Design the last compound gear before the output in a toy's motor gearbox. It turns freely on a fixed 2 mm steel pin. Heights are from the gearbox's outer face.

- Driven by a 10-tooth pinion: module 0.5, 20°, shift +0.4, at heights 10.8 to 16, with its axis 11.5 mm away. This stage reduces 3.6:1.
- Drives a 38-tooth gear: module 0.6, 20°, no shift, at heights 16.2 to 23.2, 14.64 mm away. This stage reduces 3.8:1. Below its teeth that gear has a hub of 8 mm diameter.
- On the same pin another gear ends at 11.9, and a boss of the lid begins at 23.3.

With the motor stalled the output gear carries 0.42 N·m. Normal speed is about 214 rpm, greased, indoors. We build 400,000 a year.

Two ratios at fixed centres settle the teeth: a 36-tooth wheel of module 0.5 with shift -0.4, and a 10-tooth pinion of module 0.6 with shift +0.4. The positive shift thickens the small pinion's roots.

Acetal suits it because it runs on steel with little grease and moulds to tooth accuracy. Wheel and pinion are one moulding, so no joint has to carry the torque.

At stall the pinion's teeth see 0.42 / 0.0114 = 37 N. Over 7 mm of contact, with a form factor of about 0.3, that is 29 MPa, under half of acetal's yield.

The wheel is 3.8 mm thick at the rim, but a pocket leaves a 2 mm web, so it cools more evenly and stays rounder. A 7.7 mm hub ties the pinion to the web. The gear stands from 12.0 to 23.2, with 0.1 mm free at each end, and its bore is 2.1 mm. The wheel's top at 15.8 passes 0.4 mm under the output gear's teeth.

The part in build123d (millimetres):

```python
"""Third gear."""

from math import acos, cos, degrees, pi, radians, sin, sqrt, tan
from build123d import *

DRAFT = 1
LEAD_IN = 0.4
PRESSURE_ANGLE = 20
BACKLASH = 0.06  # off each tooth
FINE = 0.5
OUT_MODULE = 0.6
PINION_TEETH = 10
WHEEL_TEETH = 36
FINE_SHIFT = 0.4
GEAR_PIN_D = 2
MOTOR_Z = 9.1
CROWN_ROOT = 2.8
END_FLOAT = 0.1
CROWN_LEVELS = (5.1, MOTOR_Z - CROWN_ROOT, 11.9)  # underside, top of the wheel, top of the pinion
THIRD_LEVELS = (CROWN_LEVELS[2] + END_FLOAT, 15.8, 23.2)


def spot(axis, u, v, level):
    return Vector(*{"x": (level, u, v), "y": (u, level, v), "z": (u, v, level)}[axis])


def polar(centre, radius, angle):
    return centre[0] + radius * cos(radians(angle)), centre[1] + radius * sin(radians(angle))


def slope(length, angle=DRAFT):
    return abs(length) * tan(radians(angle))


def turned(axis, at, *steps):
    """A revolved form through steps (place on the axis, diameter)."""
    u, v = at
    points = [spot(axis, u, v, steps[0][0]), *(spot(axis, u + d / 2, v, level) for level, d in steps), spot(axis, u, v, steps[-1][0])]
    return Solid.revolve(Face(Wire.make_polygon(points)), 360, Axis(spot(axis, u, v, 0), spot(axis, 0, 0, 1)))


def peg(axis, at, d, root, tip, draft=DRAFT, edge=0):
    """A round boss, or the core pin of a hole: d at its tip, wider at its root."""
    way = 1 if tip > root else -1
    end = [(tip - way * edge, d), (tip, d - 2 * edge)] if edge else [(tip, d)]
    return turned(axis, at, (root, d + 2 * slope(tip - root, draft)), *end)


def bore(axis, at, d, mouth, floor, lead=LEAD_IN, draft=0):
    """A hole with a lead-in at its mouth."""
    way = 1 if floor > mouth else -1
    return turned(axis, at, (mouth, d + 2 * lead), (mouth + way * lead, d), (floor, d - 2 * slope(floor - mouth, draft)))


def involute(angle):
    return tan(angle) - angle


def half_tooth(module, count, shift, radius):
    """Half the angle of a tooth at that radius, in degrees."""
    alpha = radians(PRESSURE_ANGLE)
    base = module * count / 2 * cos(alpha)
    thickness = module * (pi / 2 + 2 * shift * tan(alpha)) - BACKLASH * sqrt(2 * module)
    return degrees(thickness / (module * count) + involute(alpha) - involute(acos(min(base / radius, 1))))


def teeth(module, count, shift, start, end, addendum=0.9, only=None):
    """Involute teeth with round roots, along z, with one tooth on +x; only: the numbers of the teeth of a sector."""
    pitch, step = module * count / 2, 360 / count
    root, form, tip = (pitch + module * (shift + height) for height in (-1.25, -0.9, addendum))
    foot = max(form, pitch * cos(radians(PRESSURE_ANGLE)))
    at = lambda radius, angle: Vector(*polar((0, 0), radius, angle), start)
    low = lambda k, side: at(form, step * k + side * half_tooth(module, count, shift, foot))
    edges = []
    for k in only or range(count):
        flanks = {side: [at(r, step * k + side * half_tooth(module, count, shift, r)) for r in (foot, (2 * foot + tip) / 3, tip)] for side in (-1, 1)}
        for side, flank in flanks.items():
            edges += [Edge.make_three_point_arc(*flank)] + ([Edge.make_line(low(k, side), flank[0])] if foot > form else [])
        edges += [Edge.make_line(flanks[-1][-1], flanks[1][-1]), Edge.make_three_point_arc(low(k, 1), at(root, step * (k + 0.5)), low(k + 1, -1))]
    if only:
        edges[-1:] = [Edge.make_line(low(only[0], -1), at(0, 0)), Edge.make_line(low(only[-1], 1), at(0, 0))]
    return Solid.extrude(Face(Wire.combine(edges)[0]), (0, 0, end - start))


CUT = Mode.SUBTRACT
CENTRE = (0, 0)


def gear_bore(low, high, play=0.1):
    return bore("z", CENTRE, GEAR_PIN_D + play, low, high, 0.2)


under, face, top = THIRD_LEVELS
with BuildPart() as gear:
    add(teeth(FINE, WHEEL_TEETH, -FINE_SHIFT, under, face))
    add(peg("z", CENTRE, 13.5, face, under + 2), mode=CUT)
    add(teeth(OUT_MODULE, PINION_TEETH, FINE_SHIFT, face, top))
    add(peg("z", CENTRE, 7.7, under, face))
    add(gear_bore(under, top), mode=CUT)

result = gear.part
```
